- Middle of a micro servo's case; carries motor, gears and the output's lower bearing. 60,000 a year.
- Datum: case centre, upper seam z = 0, in mm. Case 29 x 13.5; lower seam z -12.6; 1.6 screws at (±12.9, ±5.15).
- Output, x -8.6: lower journal Ø2.5 in a bush Ø4.54, z 0.6 to 2.6. Wheel rests at z 5.7; its Ø1.5 stop pin, radius 2.75, hangs to z 4.2 and stops at ±90° from -X with 138 N.
- Gear pins: Ø1.19 at x -2.6, Ø0.99 at 2.95 and 8.65. Gears rest at z 3.85, 2.7, 1.35; wheels Ø9.25, 9.55, 8.65, the last hanging to z 0.15.
- Motor 12 x 10, x 3.4: front z -1, boss Ø4, Ø2.96 pinion up to z 0.85.
- Potentiometer Ø9 under the output, face z -1, peg Ø1 at x -12.3.
- Board top z -16.1, Ø1.2 holes at (-2.6, 4), (9.4, -4).
- Lead sleeve 5.2 x 2.8, squeezed to 2.5 in the lower seam, output end.
- Top shell: walls 1, screw bosses R1.7; the pins enter it by up to 1.85. Cover: its rim, only on the long sides and the +X end between the screw bosses, is 0.65 inside the outline and rises 0.5 above the lower seam.
- Axes within 0.02, which our shop holds only by machining.

One piece has to place every axis, so a 1 mm deck closes the top of the shell and everything is seated in it. Glass-filled nylon, injection moulded, gives this shape in one shot. The five seats are then drilled and reamed in one jig, because the mould doesn't hold 0.02 mm.

The second gear's pin sits almost over the motor pinion. A hood bridges the pinion, with a 0.2 mm floor under the pin's rim; the drill's point just breaks through its middle. The mould's core forms the room inside through the motor's seat, so no slide is needed.

The pedestal carries the output wheel and has a half-round track for the stop pin. The track's ends are solid and rounded into its floor by 0.75 mm, since they take 138 N.

Ribs with 0.05 mm of play keep the motor from turning. Two pegged posts reach down to the board. A lip locates the top shell, and its two 2.6 mm tongues guide that shell before it meets the pins.

The model, in CadQuery:

```python
"""Middle shell."""

from math import cos, radians, sin, sqrt, tan
import cadquery as cq

LENGTH = 29.0
WIDTH = 13.5
CORNER_R = 0.8
COVER_H, MIDDLE_H = 6.7, 12.6
DRAFT, SEAM_BREAK = 0.5, 0.1
WALL, LOWER_WALL, DECK_T = 1.0, 1.1, 1.0
LIP_H, LIP_T, LIP_PLAY, SKIRT_T, LAP_H = 0.8, 0.8, 0.05, 0.6, 0.5
GUIDE_L, GUIDE_H = 4.0, 2.6  # two tongues of the lip, which line the top shell up before it meets the pins
ROOM_R, FLOOR_R, RIB_T = 0.4, 0.28, 1.0
HEAD_H = 1.3
SCREW_X, SCREW_Y = 12.9, 5.15
NOTCH_H = 1.1
SCREW_BOSS_R = 1.7
CLEAR_D = 1.75
SCREWS = [(sx * SCREW_X, sy * SCREW_Y) for sx in (-1, 1) for sy in (-1, 1)]
BASE_Z = HEAD_H - NOTCH_H  # the servo stands on its screw heads
DECK_Z = BASE_Z + COVER_H + MIDDLE_H


def stage(pinion_teeth, wheel_teeth, module, shift):
    """The wheel's tip diameter, and the centre distance. The shift works against undercut of the pinion."""
    return round(module * (wheel_teeth + 2 * (1 - shift)), 2), module * (pinion_teeth + wheel_teeth) / 2


FAST_TEETH = {"module": 0.3, "shift": 0.58}  # they would be finer, but this is the smallest hob
FIRST_WHEEL_D, MOTOR_CENTRES = stage(7, 28, **FAST_TEETH)
_, FIRST_CENTRES = stage(7, 31, **FAST_TEETH)
THIRD_WHEEL_D, SECOND_CENTRES = stage(7, 30, **FAST_TEETH)
_, OUTPUT_CENTRES = stage(8, 22, module=0.4, shift=0.25)
OUTPUT_X = -8.6
THIRD_X = OUTPUT_X + OUTPUT_CENTRES
SECOND_X = THIRD_X + SECOND_CENTRES
FIRST_X = SECOND_X + FIRST_CENTRES
MOTOR_X = FIRST_X - MOTOR_CENTRES
PIN_PLAY = 0.01
PIN_PRESS = 0.01
END_FLOAT, GEAR_FLOAT, GEAR_GAP, FACE_GAP, BREAK, LEAD_IN = 0.1, 0.15, 0.15, 0.2, 0.1, 0.3
MIDDLE_PIN_D, MIDDLE_SEAT_L, MIDDLE_BOSS_D = 1.2, 2.7, 3.2  # under the third gear
FAR_PIN_D, FAR_SEAT_L, PIN_BOSS_D = 1.0, 1.6, 2.6  # under the first and the second gear
HOOD_FLOOR = 0.2
FIRST_FACE = 2.2
SECOND_FACE = 0.7
THIRD_FACE = 1.5
FIRST_SEAT_L, SECOND_SEAT_L, THIRD_SEAT_L = 1.0, SECOND_FACE + BREAK, THIRD_FACE
HOOD_ROOM_H = 1.1
FIRST_Z = GEAR_GAP + FIRST_FACE - FIRST_SEAT_L  # where each gear stands
SECOND_Z = HOOD_ROOM_H + FAR_SEAT_L
THIRD_Z = SECOND_Z + SECOND_SEAT_L + GEAR_FLOAT + FACE_GAP
OUTPUT_Z = THIRD_Z + THIRD_SEAT_L + GEAR_FLOAT + FACE_GAP
MIDDLE_BOSS_H = SECOND_Z - GEAR_GAP

# x, diameter, z of its lower end, pressed in so far
FIRST_AXLE = (FIRST_X, FAR_PIN_D, FIRST_Z - FAR_SEAT_L, FAR_SEAT_L)
SECOND_AXLE = (SECOND_X, FAR_PIN_D, HOOD_ROOM_H + HOOD_FLOOR, FAR_SEAT_L - HOOD_FLOOR)
THIRD_AXLE = (THIRD_X, MIDDLE_PIN_D, MIDDLE_BOSS_H - MIDDLE_SEAT_L, MIDDLE_SEAT_L)
AXLES = (FIRST_AXLE, SECOND_AXLE, THIRD_AXLE)
STUB_L = 5.2
STOP_R, STOP_PIN_D, STOP_PIN_L, STOP_PIN_IN, TRAVEL = 2.75, 1.5, 4.0, 2.5, 90
LOWER_BUSH_D = 4.5
LOWER_BUSH_L = 2.0
STOP_PIN_Z = OUTPUT_Z + STOP_PIN_IN - STOP_PIN_L
LOWER_BUSH_Z = OUTPUT_Z - STUB_L + BREAK
PEDESTAL_D, BUSH_BOSS_D, STUB_WAY_D, THRUST_PAD_D, THRUST_PAD_BORE, THRUST_PAD_X = 9.5, 6.6, 2.8, 7.0, 4.0, 0.6
TRACK_PLAY, TRACK_DEPTH, TRACK_R = 0.1, 2.2, 0.75
WING_BACK, WING_L, WING_Y, REST_W = 2.2, 3.6, 5.3, 2.0
HOOD_D, SHUT_OFF, CORED_FROM = 5.8, 3.0, 2.0
POCKET_DEPTH, POCKET_PLAY, MOTOR_RIB_X = 7.0, 0.05, 2.0
MOTOR_D, MOTOR_FLATS, MOTOR_L, MOTOR_BOSS_D, MOTOR_BOSS_H = 12.0, 10.0, 15.0, 4.0, 0.7
POT_PEG_X = -3.7
POT_PEG_D = 1.0
INSULATOR_T = 0.1
BOARD_T = 0.8
BOARD_Z = DECK_Z - DECK_T - MOTOR_L - INSULATOR_T - BOARD_T
POST_Y, POST_D, PEG_D, PEG_L = 4.0, 2.0, 1.1, 1.1
POSTS = [(MOTOR_X + k * MOTOR_D / 2, -k * POST_Y) for k in (-1, 1)]


class Seat:
    """A hole along Z that is drilled and reamed in a jig. way: 1 up, -1 down."""

    def __init__(self, x, z, way, drill, d, depth, mouth):
        self.x, self.z, self.way = x, z, way
        self.drill, self.d, self.depth, self.mouth = drill, d, depth, mouth


LOWER_BUSH_SEAT = Seat(OUTPUT_X, -DECK_T, 1, LOWER_BUSH_D - 0.4, LOWER_BUSH_D, DECK_T + LOWER_BUSH_Z + LOWER_BUSH_L, LOWER_BUSH_D + 2 * LEAD_IN)
MOTOR_SEAT = Seat(MOTOR_X, -DECK_T, 1, MOTOR_BOSS_D - 0.2, MOTOR_BOSS_D, MOTOR_BOSS_H + BREAK, MOTOR_BOSS_D + 2 * LEAD_IN)
DECK_SEATS = [LOWER_BUSH_SEAT, MOTOR_SEAT, *(Seat(x, foot_z + seat_l, -1, d - 0.1, d - PIN_PLAY - PIN_PRESS, seat_l, d + 2 * BREAK) for x, d, foot_z, seat_l in AXLES)]
RELIEF_R = 1.0
THROAT_W = 5.2
THROAT_H = 2.5
DRILL_POINT = 0.3  # of the diameter


def drafted(sketch, wide_z, narrow_z, angle=DRAFT):
    """A prism with draft: the sketch is its wide end."""
    solid = sketch.extrude(abs(narrow_z - wide_z), taper=angle)
    if narrow_z < wide_z:
        solid = solid.mirror("XY")
    return solid.translate((0, 0, wide_z))


def disc(x, d):
    return cq.Workplane("XY").moveTo(x, 0).circle(d / 2)


def oblong(x0, x1, y0, y1, r=0.0):
    plan = cq.Sketch().rect(x1 - x0, y1 - y0)
    if r:
        plan = plan.vertices().fillet(r).reset()
    return cq.Workplane("XY", origin=((x0 + x1) / 2, (y0 + y1) / 2, 0)).placeSketch(plan)


def footprint(inset=0.0):
    """The case's plan."""
    return oblong(inset - LENGTH / 2, LENGTH / 2 - inset, inset - WIDTH / 2, WIDTH / 2 - inset, max(CORNER_R - inset, ROOM_R))


def room_plan(wall, more=0.0):
    """The plan inside the walls and the four screw bosses, smaller by `more` all round."""
    r = SCREW_BOSS_R + more
    boss = cq.Sketch().rect(LENGTH - 2 * (SCREW_X - r), WIDTH - 2 * (SCREW_Y - r)).vertices().fillet(r).reset()
    return (
        cq.Sketch()
        .rect(LENGTH - 2 * (wall + more), WIDTH - 2 * (wall + more))
        .rarray(LENGTH, WIDTH, 2, 2)
        .face(boss, mode="s")
        .reset()
        .vertices(">X or <X or >Y or <Y")
        .fillet(ROOM_R - more if more < ROOM_R else ROOM_R)
        .reset()
    )


def drafted_room(wall, mouth_z, floor_z):
    lean = abs(floor_z - mouth_z) * tan(radians(DRAFT))
    mouth = room_plan(wall).moved(cq.Location((0, 0, mouth_z)))
    floor = room_plan(wall, lean).moved(cq.Location((0, 0, floor_z)))
    return cq.Workplane("XY").placeSketch(mouth, floor).loft(ruled=True)


def tray_room(mouth_z, floor_z):
    """The shell's room, open at the lower seam and rounded into the deck."""
    return drafted_room(LOWER_WALL, mouth_z, floor_z).faces(">Z").edges().fillet(FLOOR_R)


def about_seat(seat, outline):
    """outline: radius, and depth from the mouth."""
    points = [(radius, seat.way * depth) for radius, depth in outline]
    return cq.Workplane("XZ").polyline(points).close().revolve(360, (0, 0), (0, 1)).translate((seat.x, 0, seat.z))


def reamed(seat):
    """What drill and reamer take out."""
    return about_seat(seat, [(0, 0), (seat.d / 2, 0), (seat.d / 2, seat.depth), (seat.drill / 2, seat.depth), (0, seat.depth + DRILL_POINT * seat.drill)])


def cored(seat):
    """A seat as it leaves the mould: its lead-in, and a hole behind that if it is large."""
    r, mouth_r = seat.drill / 2, seat.mouth / 2
    if seat.d < CORED_FROM:
        return about_seat(seat, [(0, 0), (mouth_r, 0), (0, mouth_r)])
    return about_seat(seat, [(0, 0), (mouth_r, 0), (r, mouth_r - r), (r - seat.depth * tan(radians(DRAFT)), seat.depth), (0, seat.depth)])


def throat(x0, length, height=THROAT_H):
    """The notch for the lead sleeve in the lower seam."""
    return (
        cq.Workplane("XY", origin=(x0, 0, -MIDDLE_H))
        .box(length, THROAT_W, height, centered=(False, True, True))
        .edges("|X")
        .fillet(RELIEF_R / 2)
    )


def lap(inset, height):
    """The step of the lower seam, on the long walls and the far wall."""
    return (
        cq.Workplane("XY", origin=(0, 0, -MIDDLE_H))
        .rect(2 * (SCREW_X - SCREW_BOSS_R - inset), WIDTH - 2 * inset)
        .extrude(height)
        .moveTo(LENGTH / 4, 0)
        .rect(LENGTH / 2 - 2 * inset, 2 * (SCREW_Y - SCREW_BOSS_R - inset))
        .extrude(height)
    )


def hood_room():
    """The motor pinion's room, which the core forms through the motor's seat."""
    return drafted(disc(MOTOR_X, MOTOR_SEAT.drill - BREAK), -DECK_T, HOOD_ROOM_H, SHUT_OFF)


def middle_room():
    """The room under the deck, with the motor's pocket."""
    low = -DECK_T - POCKET_DEPTH
    room = tray_room(-MIDDLE_H, -DECK_T)
    for side in (-1, 1):
        x = MOTOR_X + side * (MOTOR_D / 2 + POCKET_PLAY + RIB_T / 2)
        room = room.cut(drafted(oblong(x - RIB_T / 2, x + RIB_T / 2, -WIDTH, WIDTH), -DECK_T, low))
        for x in (MOTOR_X - MOTOR_RIB_X, MOTOR_X + MOTOR_RIB_X):
            y0, y1 = sorted((side * (MOTOR_FLATS / 2 + POCKET_PLAY), side * WIDTH))
            room = room.cut(drafted(oblong(x - RIB_T / 2, x + RIB_T / 2, y0, y1), -DECK_T, low))
    for x, y in POSTS:  # the webs that tie the posts to the walls
        room = room.cut(drafted(oblong(x - RIB_T / 2, x + RIB_T / 2, *sorted((y, 2 * y))), -DECK_T, WALL - MIDDLE_H))
    return (
        room.union(lap(SKIRT_T, LAP_H + END_FLOAT))
        .union(hood_room())
        .union(disc(OUTPUT_X + POT_PEG_X, POT_PEG_D + 2 * POCKET_PLAY).extrude(-DECK_T))
    )


def board_post():
    """Hangs from the deck; the board seats on its shoulder, over the peg."""
    shoulder = BOARD_Z + BOARD_T - DECK_Z
    peg = cq.Workplane("XY", origin=(0, 0, shoulder)).circle(PEG_D / 2).extrude(-PEG_L)
    return drafted(disc(0, POST_D), -DECK_T, shoulder).union(peg).faces("<Z").edges().chamfer(2 * BREAK)


def swept_room(x, tip_d, top):
    """The room that a wheel needs as it is dropped onto its pin."""
    return drafted(disc(x, tip_d + 2 * GEAR_GAP), top, 0)


def stop_track(floor):
    """The stop pin's half-round track, with the room inside it."""
    r = STOP_PIN_D / 2 + TRACK_PLAY + (OUTPUT_Z - STOP_PIN_Z) * tan(radians(DRAFT))
    end = radians(180 - TRAVEL) + TRACK_PLAY / STOP_R
    end_x, end_y = STOP_R * cos(end), STOP_R * sin(end)
    tip_x, tip_y = end_x + r * sin(end), end_y - r * cos(end)
    outer_x, outer_y = (STOP_R + r) * cos(end), (STOP_R + r) * sin(end)
    corner_y = end_y - sqrt(r**2 - (THRUST_PAD_X - end_x) ** 2)
    track = (
        cq.Workplane("XY", origin=(OUTPUT_X, 0, 0))
        .moveTo(THRUST_PAD_X, -corner_y)
        .lineTo(THRUST_PAD_X, corner_y)
        .threePointArc((tip_x, tip_y), (outer_x, outer_y))
        .threePointArc((-STOP_R - r, 0), (outer_x, -outer_y))
        .threePointArc((tip_x, -tip_y), (THRUST_PAD_X, -corner_y))
        .close()
    )
    return drafted(track, OUTPUT_Z, floor).faces("<Z").edges().fillet(TRACK_R)


def pedestal():
    """Holds the lower bush, and takes the output's thrust on its top. The stop pin runs in its half-round track, whose ends are the stops, rounded into its floor."""
    floor = OUTPUT_Z - TRACK_DEPTH
    thrust_pad = (
        cq.Workplane("XY", origin=(OUTPUT_X, 0, OUTPUT_Z))
        .circle(THRUST_PAD_D / 2)
        .circle(THRUST_PAD_BORE / 2)  # clears the lower journal's fillet
        .extrude(-FACE_GAP)
    )
    return (
        drafted(disc(OUTPUT_X, PEDESTAL_D), 0, OUTPUT_Z - FACE_GAP)
        .union(drafted(oblong(OUTPUT_X - WING_BACK, OUTPUT_X + WING_L, -WING_Y, WING_Y, ROOM_R), 0, OUTPUT_Z - FACE_GAP))
        .union(thrust_pad)
        .cut(stop_track(floor))
        .cut(swept_room(THIRD_X, THIRD_WHEEL_D, OUTPUT_Z))
        .cut(drafted(oblong(OUTPUT_X, THIRD_X, -STUB_WAY_D / 2 + BREAK, STUB_WAY_D / 2 - BREAK), OUTPUT_Z, floor))
        .union(drafted(disc(OUTPUT_X, BUSH_BOSS_D), 0, floor))
        .cut(drafted(disc(OUTPUT_X, STUB_WAY_D), OUTPUT_Z, LOWER_BUSH_Z + LOWER_BUSH_L))
    )


def middle_boss():
    """The middle pin's seat. The second wheel passes over it, so the third gear rests on the rib that ties it to the pedestal."""
    rib_end = THIRD_X - MIDDLE_PIN_D / 2 - 2 * BREAK
    return (
        drafted(disc(THIRD_X, MIDDLE_BOSS_D), 0, MIDDLE_BOSS_H)
        .union(drafted(oblong(OUTPUT_X + BUSH_BOSS_D / 2 - WALL / 2, rib_end, -REST_W / 2, REST_W / 2), 0, MIDDLE_BOSS_H))
        .union(drafted(oblong(rib_end - RIB_T, rib_end, -REST_W / 2, REST_W / 2), 0, THIRD_Z))
    )


def hood():
    """Bridges the motor pinion and carries the second gear's pin."""
    return drafted(disc(MOTOR_X, HOOD_D), 0, SECOND_Z).cut(swept_room(FIRST_X, FIRST_WHEEL_D, SECOND_Z))


def lip():
    """Locates the top shell. It is open where the first wheel comes near the end wall."""
    inner = WIDTH / 2 - WALL - LIP_PLAY - LIP_T
    tongue = (
        drafted(oblong(MOTOR_X - GUIDE_L / 2, MOTOR_X + GUIDE_L / 2, inner, inner + LIP_T), 0, GUIDE_H)
        .faces(">Z")
        .edges(">Y")
        .chamfer(LIP_T / 2)
    )
    opening = cq.Workplane("XY", origin=(LENGTH / 2, 0, 0)).box(
        2 * (LENGTH / 2 - FIRST_X), FIRST_WHEEL_D / 2, LIP_H, centered=(True, True, False)
    )
    return (
        cq.Workplane("XY")
        .placeSketch(room_plan(WALL, LIP_PLAY))
        .extrude(LIP_H)
        .faces(">Z")
        .edges()
        .chamfer(2 * BREAK)
        .cut(cq.Workplane("XY").placeSketch(room_plan(WALL, LIP_PLAY + LIP_T)).extrude(LIP_H))
        .cut(swept_room(FIRST_X, FIRST_WHEEL_D, LIP_H))
        .cut(opening)
        .union(tongue)
        .union(tongue.mirror("XZ"))
    )


def middle_moulding():
    shell = drafted(footprint(), -MIDDLE_H, 0).faces(">Z").edges().chamfer(SEAM_BREAK)
    for part in (lip(), pedestal(), middle_boss(), hood()):
        shell = shell.union(part)
    shell = shell.union(disc(FIRST_X, PIN_BOSS_D).extrude(FIRST_Z))
    shell = shell.cut(middle_room())
    for seat in DECK_SEATS:
        shell = shell.cut(cored(seat))
    for x, y in POSTS:
        shell = shell.union(board_post().translate((x, y, 0)))
    for x, y in SCREWS:
        clearance = drafted(disc(0, CLEAR_D + 2 * MIDDLE_H * tan(radians(DRAFT))), -MIDDLE_H, 0)
        shell = shell.cut(clearance.translate((x, y, 0)))
    return shell.cut(throat(-LENGTH / 2, 2 * LOWER_WALL))


def make_middle_shell():
    shell = middle_moulding()
    for seat in DECK_SEATS:
        shell = shell.cut(reamed(seat))
    return shell


result = make_middle_shell()
```
